A touch display drops into a window in a robot's chest from outside and has to be held from behind, so that its foam gasket seals against spilled drinks. The display's body is 176 × 114 mm and reaches 29 mm back from its bezel. The shell around it is 3.3 mm thick, and the squeezed gasket leaves 0.6 mm between bezel and shell. At each side the gasket covers 90 to 96 mm from the centre line. The display's back has four M4 threads at 80 × 44 mm, centred 8 mm above its middle, and hexagon pillars with 8 mm studs screw into these to carry the display. Guests press the screen all day. One per robot, 200 a year.

Two legs that reach past the display and press on the shell's inner face squeeze the gasket between shell and bezel. A strip of 3 mm S235, laser-cut and bent to a U, gives both legs and the back in one piece, with no tool. It is zinc-plated.

The legs' length decides the seal: 29 − 0.6 − 3.3 = 25.1 mm from the display's back to the shell. Shorter legs would leave the foam slack.

They stand from 91.5 to 94.5 mm off centre, right behind the gasket and 3.5 mm clear of the display's body. At 70 mm wide they spread the pressure along the shell.

Four 4.5 mm holes take the pillars' studs, so the pillars that carry the display also hold the clamp.

CAD program (build123d, mm):

```python
"""Screen clamp. The origin is on the display's back, in the middle of its four threads and so 8 mm above the display's middle; Y is up, Z toward the bezel."""

from build123d import *

CHEST_WALL = 3.3
BOND = 0.1
DISPLAY = (176, 114, 29)
DISPLAY_PITCH = (80, 44)
CLAMP_T = 3
BEZEL_GAP = 0.5
CLEAR = {3: 3.4, 4: 4.5, 5: 5.5, 6: 6.6, 8: 9}
SIDES = (1, -1)


def grid(dx, dy, x=0, y=0):
    return [(x + i * dx / 2, y + j * dy / 2) for i in SIDES for j in SIDES]


def folded(points, thickness, width):
    """A strip bent in X and Z along its middle line, with an inside radius of one thickness."""
    with BuildPart() as part:
        with BuildLine(Plane.XZ):
            FilletPolyline(*points, radius=1.5 * thickness)
        start, way = (Plane.XZ.from_local_coords(Vector(p)) for p in points[:2])
        with BuildSketch(Plane(start, x_dir=(0, 1, 0), z_dir=way - start)):
            Rectangle(width, thickness)
        sweep()
    return part.part


leg, reach = DISPLAY[0] / 2 + 5, DISPLAY[2] - BEZEL_GAP - CHEST_WALL - BOND
with BuildPart() as part:
    add(folded([(-leg, reach), (-leg, -CLAMP_T / 2), (leg, -CLAMP_T / 2), (leg, reach)], CLAMP_T, 70))
    with Locations(*grid(*DISPLAY_PITCH)):
        Hole(CLEAR[4] / 2)

result = part.part
```
